The 15 kg battery of a patrol vehicle hangs under its frame, between two cross tubes. Design what carries it.

Datum: midway between the tubes, on the level of their undersides; x forward, y left, mm.
- Tubes: 30 wide, centred at x ±160, with M6 threads in their undersides at y ±70.
- Battery: 250 × 360 × 120 (x, y, z). It stands on two soft strips, 20 × 300, at x ±50, which squash to 4. Its top may come up to 26 above the datum.
- Two hold-down straps, 24 wide, end at x ±50, y ±200, each end with an M5 screw from above.
- With the straps off, the battery must slide out sideways.
- Nothing lower than 110 below the datum.
- Load: 3 g downward, 440 N. Road spray.
- 50 a year.

A hat-shaped channel does it in one piece: floor, two walls and two flanges that screw up under the tubes. It is laser-cut and folded from 3 mm 5052, which bends well and resists spray. Both ends stay open, so the battery slides out.

The walls stand 260 mm apart inside, 5 clear of the battery on each side. The floor's underside is 103 mm below the tubes, which puts the battery's top 24 above the datum.

Half of the 440 N presses on each strip, 80 mm from a wall: 17.6 N m across a floor 430 mm wide, or 27 MPa. The flanges need only be 240 mm wide for their screws, so the walls taper up to them and save weight. Holes of 7 mm take the M6 screws; four pressed-in M5 nuts take the straps.

The model, in build123d:

```python
"""Belly tray. Its x = 0 is midway between the tubes, but z = 0 is the ground, 200 below their undersides; CROSS_X counts from the vehicle's middle."""

from build123d import *

TUBE = 30
RAIL_Z = 230
CROSS_X = (-185, 135)
MID_X = sum(CROSS_X) / 2
CLINCH_HOLE = {4: 5.4, 5: 6.4}
BATTERY_SIZE, BELLY_Z, BELLY_T, BELLY_HALF, BELLY_SCREW_Y, STRAP_X, STRAP_SCREW_Y = (250, 360, 120), 97, 3, 215, 70, 50, 200
SIDES = (1, -1)  # left, right
UP = (0, 0, 1)
DOWN = (0, 0, -1)
LEFT = (0, 1, 0)
FRONT = (1, 0, 0)
CUT, KEEP = Mode.SUBTRACT, Mode.INTERSECT
STANDING = (Align.CENTER, Align.CENTER, Align.MIN)


def at(point, axis=UP, x_dir=None):
    """A place whose z points along axis."""
    return Plane(origin=point, x_dir=x_dir or (LEFT if abs(axis[0]) > 0.9 else FRONT), z_dir=axis).location


def holes(d, starts, way, depth):
    with Locations(*(at(start, way) for start in starts)):
        Cylinder(d / 2, depth, align=STANDING, mode=CUT)


def polygon(*points, mode=Mode.ADD):
    area = sum(a[0] * b[1] - a[1] * b[0] for a, b in zip(points, points[1:] + points[:1]))
    Polygon(*(points if area > 0 else points[::-1]), align=None, mode=mode)


def folded(line, t):
    """The section of a sheet whose middle follows line round square bends; the inside radius is t."""
    points = [Vector(*p) for p in line]
    ways = [(b - a).normalized() for a, b in zip(points, points[1:])]
    normals = [Vector(-w.Y, w.X) for w in ways]
    mitres = [normals[0], *(a + b for a, b in zip(normals, normals[1:])), normals[-1]]
    with BuildSketch() as section:
        with BuildLine():
            faces = [[p + m * (side * t / 2) for p, m in zip(points, mitres)] for side in SIDES]
            for side, (last, *bends, end) in zip(SIDES, faces):
                for corner, before, after in zip(bends, ways, ways[1:]):
                    radius = t if side * before.cross(after).Z > 0 else 2 * t
                    Line(last, corner - before * radius)
                    TangentArc(corner - before * radius, last := corner + after * radius, tangent=before)
                Line(last, end)
            Line(faces[0][0], faces[1][0])
            Line(faces[0][-1], faces[1][-1])
        make_face()
    return section.sketch


def strip(line, t, plane, span):
    """A bent sheet: its section lies in plane."""
    with BuildPart() as sheet:
        extrude(plane.offset(span[0]) * folded(line, t), amount=span[1] - span[0], dir=plane.z_dir)
    return sheet.part


STRAP_SCREWS = [(k * STRAP_X, side * STRAP_SCREW_Y) for k in SIDES for side in SIDES]

wall, rim, floor, top = BATTERY_SIZE[0] / 2 + 5 + BELLY_T / 2, CROSS_X[1] - MID_X + TUBE / 2, BELLY_Z + BELLY_T / 2, RAIL_Z - TUBE - BELLY_T / 2
with BuildPart() as tray:
    add(strip([(-rim, top), (-wall, top), (-wall, floor), (wall, floor), (wall, top), (rim, top)], BELLY_T, Plane.XZ, (-BELLY_HALF, BELLY_HALF)))
    with BuildSketch(Plane.YZ):
        half = [(BELLY_HALF + 1, BELLY_Z - 1), (BELLY_HALF + 1, BELLY_Z + 24), (120, top - 22), (120, RAIL_Z)]
        polygon(*half, *((-y, z) for y, z in half[::-1]))
    extrude(amount=rim + 1, both=True, mode=KEEP)
    holes(7, [(x - MID_X, side * BELLY_SCREW_Y, RAIL_Z) for x in CROSS_X for side in SIDES], DOWN, 40)
    holes(CLINCH_HOLE[5], [(x, y, BELLY_Z) for x, y in STRAP_SCREWS], UP, BELLY_T)

result = tray.part
```
